- One of a pair that keeps an air cylinder's plate straight; 16,000 a year.
- Datum: the body's front face, with the plate retracted. Bushes with a 20 H7 bore lie at 3 to 18 mm and 60 to 80 mm behind it.
- The plate holds the rod's front end in a seat 20 mm across and 2.5 deep, whose floor lies 12.5 mm ahead of the datum. An M10 bolt enters the rod by 17.5 mm and pulls it against that floor.
- The plate travels 40 mm forward, and both bushes must stay filled.
- Nothing may reach more than 129 mm behind the datum.
- Worst load: 149 N across the rod at the plate's face, 9.5 mm ahead of the seat's floor.
- Play in the bushes: 0.09 mm at most. No greasing in service.

Length follows from the travel. At full stroke the rear bush still ends at 80 mm, so the rod is 137.5 mm long and its end then lies at 85. Its 1.7 mm taper starts at 83.3, clear of the bush. Retracted, the end stands at 125 mm, inside the limit.

- C45 bright bar is turned, centreless ground to 19.9 mm, hard chromed and polished. With the chrome it has 0.07 to 0.09 mm of play, and the hard surface spares the bronze.
- Bending is small: 149 N x 72.5 mm on 774 mm³ is 14 MPa. Play therefore governs straightness, not strength.
- The front end is ground square within 0.003 mm, because the bolt pulls this face flat and any error would tilt the whole rod.
- The M10 thread is 20 mm deep, so the bolt clamps before it bottoms.

CAD program (FreeCAD, mm):

```python
"""Guide rod.

z = 0 is the front end, which lies 12.5 ahead of the body's front face with the plate retracted; z runs to the rear.
"""

import math
import FreeCAD as App
import Part
from FreeCAD import Vector

BODY_L = 94
GAP = 10  # between plate and body
LEAD = 0.5  # lead-in chamfers
TAN30 = math.tan(math.radians(30))
DRILL_POINT = 140
M10 = (10, 1.5, 8.5)
THREAD_MOUTH = 0.4  # countersink beyond the thread's radius
GUIDE_D = 20
ROD_SEAT_DEEP = 2.5  # pilots the rod; its play of 0.06 to 0.08 lets the bushes set the pitch
GUIDE_ROD_D = GUIDE_D - 0.1
GUIDE_OVERHANG, GUIDE_NOSE = 31, 1.7
GUIDE_ROD_X = -GAP - ROD_SEAT_DEEP
GUIDE_ROD_L = BODY_L + GUIDE_OVERHANG - GUIDE_ROD_X
GUIDE_ROD_THREAD, GUIDE_ROD_DRILL = 20, 24


def half_section(*points):
    """A turned piece's outline, as (diameter, z) corners."""
    corners = [Vector(d / 2, 0, z) for d, z in points]
    return Part.Face(Part.makePolygon(corners + corners[:1]))


def turned(*points):
    return half_section(*points).revolve(Vector(0, 0, 0), Vector(0, 0, 1), 360)


def point_length(d):
    return d / 2 / math.tan(math.radians(DRILL_POINT / 2))


def tapped_hole(thread, deep, drill_deep):
    """The hole's volume, from its mouth at z = 0 up to the drill's point."""
    d, drill_d = thread[0], thread[2]
    return turned(
        (0, 0),
        (d + 2 * THREAD_MOUTH, 0),
        (d, THREAD_MOUTH),
        (d, deep),
        (drill_d, deep),
        (drill_d, drill_deep),
        (0, drill_deep + point_length(drill_d)),
    )


nose_d = GUIDE_ROD_D - 2 * GUIDE_NOSE * TAN30
rod = turned(
    (0, 0),
    (GUIDE_ROD_D - 2 * LEAD, 0),
    (GUIDE_ROD_D, LEAD),
    (GUIDE_ROD_D, GUIDE_ROD_L - GUIDE_NOSE),
    (nose_d, GUIDE_ROD_L),
    (0, GUIDE_ROD_L),
)
rod = rod.cut(tapped_hole(M10, GUIDE_ROD_THREAD, GUIDE_ROD_DRILL))

result = rod
Part.show(result)
```
